This gear housing joins a robot's forearm to its wrist fork and carries the table's load: 2.3 kN m of bending and up to 3.1 kN m of torque. The datum is the centre of its rear face. There it meets a reducer's output with a 100 mm spigot 3.9 high and twelve M10 screws on a 125 circle, and holds a 55 x 13 bearing for the incoming shafts. A 6 mm gauge hole, 50 up and 87 to the right, lines up with one in the reducer's case where the joint is zeroed. Mitre gears, 64 across, turn two cross shafts, to the left at 95 ahead and to the right at 110. Their cartridges have 70 mm spigots, flanges of 100 seated 80 from the middle, and four M6 on an 86 circle. A third cartridge closes a 70 mm bore at 178, on four M6 at ±46 across and ±12 high. Fork cheeks lie at 100 on either side, on M10 screws at 30, 100 and 151 ahead, and ±40, ±61 and ±44 high. Each fits over a 60 mm journal of its cartridge, and takes a 10 mm pin 63 ahead, 56 above the middle on the right and 56 below it on the left. The gears run in fluid grease. Ten a year.

A closed gear room with bores on four sides is a cored casting. At ten a year that means sand, in A356-T6, because the weight hangs at the end of the arm. Side faces and ends are milled, and the gear seats are bored from them.

Outside it is 178 long, 148 high and 200 wide, with a round nose of 74 radius. The room is 112 high, which clears the gears and leaves 18 mm above and below.

The rear wall is 32 thick. The M10 holes are 26 deep with their run-out, so they stay blind and grease cannot creep out along the screws. Bending adds 2 x 2,300 / (12 x 0.0625) = 6.1 kN to the worst screw, against a preload of 45.

Each side is recessed by 20 mm so that the cartridge's flange sits at 80, inside the cheek. The cartridge's journal centres the cheek, and a 10 mm pin per side keeps it from turning. Two M14 ports, above and below, fill and drain the room.

The nose is not tight by itself. Its four M6 holes open into the room, and its flat is only 58 high, so the 70 mm bore runs out of it above and below, where the flange finds no seat. The third cartridge's spigot, flange and screws are therefore set in a sealant that withstands the grease. Between the room and the round of the nose the bore is whole for √(74² - 35²) - 56 = 9 mm, and there the sealant on the spigot closes it all round. Whoever takes this cartridge out must clean it and seal it afresh.

The model, in CadQuery:

```python
"""Wrist housing. The origin lies on the wrist's swing axis, 335 ahead of the rear face's centre; x points ahead, y up and z to the right."""

import math
import cadquery as cq

FOREARM = 1300


def polar(r, angle, centre=(0, 0)):
    return centre[0] + r * math.cos(math.radians(angle)), centre[1] + r * math.sin(math.radians(angle))


def ring(circle, count, first=0.0, centre=(0, 0)):
    return [polar(circle / 2, first + 360 * k / count, centre) for k in range(count)]


PITCH = {6: 1, 10: 1.5}
PRESS = 0.02
LEAD_IN = 0.5


def tapped(part, face, spots, m, depth):
    """Blind threaded holes, each with its core drilled two pitches deeper."""
    return (
        part.copyWorkplane(face)
        .pushPoints(spots).circle(m / 2).cutBlind(-depth)
        .pushPoints(spots).circle((m - PITCH[m]) / 2).cutBlind(-depth - 2 * PITCH[m])
    )


A4_FAR = 42
A4_OUTPUT_BOLTS = (125, 12, 15)
A4_GAUGE = polar(100, 60)

DRAFT = 1.5
ARM_FRONT = 723
EXTENSION = 200
APEX = {"A5": -240, "A6": -225}  # axes of the left and the right cross shaft, which drive stock belts 720 and 690 long
NOSE_SEAT = 68
NOSE_BOLTS = (46, 12)  # these holes open into the gear room: the cartridge's spigot, flange and screws are set in sealant
CASE_REAR = ARM_FRONT + EXTENSION + A4_FAR - FOREARM
CASE_WALL = 32  # the rear wall keeps the holes of the A4 output screws out of the gear room
CASE_R = 74
CASE_FRONT = APEX["A6"] + NOSE_SEAT
FORK_INNER = 100
FORK_BOLTS = [(x, s * y) for x, y in ((-305, 40), (-235, 61), (-184, 44)) for s in (-1, 1)]
FORK_PIN = [(-272, 56)]
CARTRIDGE_SEAT = 80
CARTRIDGE_BOLTS = (86, 4, 45)

# body, drafted both ways from the middle and faced at the rear and the nose
case = (
    cq.Workplane("XY")
    .moveTo(APEX["A6"], -CASE_R)
    .threePointArc((APEX["A6"] + CASE_R, 0), (APEX["A6"], CASE_R))
    .lineTo(CASE_REAR + 1, CASE_R)
    .tangentArcPoint((-6, -6))
    .lineTo(CASE_REAR - 5, -CASE_R + 6)
    .tangentArcPoint((6, -6))
    .close()
    .extrude(FORK_INNER, both=True, taper=DRAFT)
)
case = case.intersect(
    cq.Workplane("XY", origin=(CASE_REAR, 0, 0))
    .box(CASE_FRONT - CASE_REAR, 4 * CASE_R, 4 * FORK_INNER, centered=(False, True, True))
)

# gear room
room = (
    cq.Workplane("XY")
    .moveTo(CASE_REAR + CASE_WALL, -56)
    .lineTo(APEX["A6"], -56)
    .threePointArc((APEX["A6"] + 56, 0), (APEX["A6"], 56))
    .lineTo(CASE_REAR + CASE_WALL, 56)
    .close()
    .extrude(60, both=True)
    .edges("<X or <Z or >Z")
    .fillet(5)
)
case = case.cut(room)

# rear: spigot, bearing and lip
bearing_r = (55 - PRESS) / 2
case = case.cut(
    cq.Workplane("XY")
    .polyline([
        (CASE_REAR, 0),
        (CASE_REAR, 50 + LEAD_IN),
        (CASE_REAR + LEAD_IN, 50),
        (CASE_REAR + 4, 50),
        (CASE_REAR + 4, bearing_r + LEAD_IN),
        (CASE_REAR + 4 + LEAD_IN, bearing_r),
        (CASE_REAR + 17, bearing_r),
        (CASE_REAR + 17, 24.5),
        (CASE_REAR + CASE_WALL + 2, 24.5),
        (CASE_REAR + CASE_WALL + 2, 0),
    ])
    .close()
    .revolve(360, (0, 0), (1, 0))
)

# rear: carrier screws and gauge hole
back = cq.Workplane(cq.Plane((CASE_REAR, 0, 0), (0, 1, 0), (-1, 0, 0)))
case = tapped(case, back, ring(*A4_OUTPUT_BOLTS), 10, 23)
case = case.copyWorkplane(back).pushPoints([(A4_GAUGE[0], -A4_GAUGE[1])]).circle(3).cutBlind(-10)

# nose: cap bore and cartridge screws
nose = cq.Workplane("YZ", origin=(CASE_FRONT, 0, 0))
case = case.copyWorkplane(nose).circle(35).cutBlind(-29)
case = (
    case.copyWorkplane(nose)
    .rarray(2 * NOSE_BOLTS[1], 2 * NOSE_BOLTS[0], 2, 2)
    .circle(3)
    .cutBlind(-16)
)

# filler and drain, M14 x 1.5
case = case.cut(cq.Workplane("XZ", origin=(-262, 0, 0)).circle(7).extrude(CASE_R + 1, both=True))

# right and left sides
for side, apex in ((1, APEX["A6"]), (-1, APEX["A5"])):
    case = case.cut(
        cq.Workplane("XZ", origin=(apex, 0, 0))
        .polyline([
            (0, side * FORK_INNER),
            (52 + LEAD_IN, side * FORK_INNER),
            (52, side * (FORK_INNER - LEAD_IN)),
            (52, side * CARTRIDGE_SEAT),
            (35, side * CARTRIDGE_SEAT),
            (35, side * (CARTRIDGE_SEAT - 22)),
            (0, side * (CARTRIDGE_SEAT - 22)),
        ])
        .close()
        .revolve(360, (0, 0), (0, 1))
    )
    seat = cq.Workplane(cq.Plane((0, 0, side * CARTRIDGE_SEAT), (1, 0, 0), (0, 0, side)))
    case = tapped(case, seat, ring(*CARTRIDGE_BOLTS, (apex, 0)), 6, 15)
    fork = cq.Workplane(cq.Plane((0, 0, side * FORK_INNER), (1, 0, 0), (0, 0, side)))
    case = tapped(case, fork, FORK_BOLTS, 10, 21)
    case = case.copyWorkplane(fork).pushPoints(FORK_PIN).circle(5).cutBlind(-13)

result = case
```
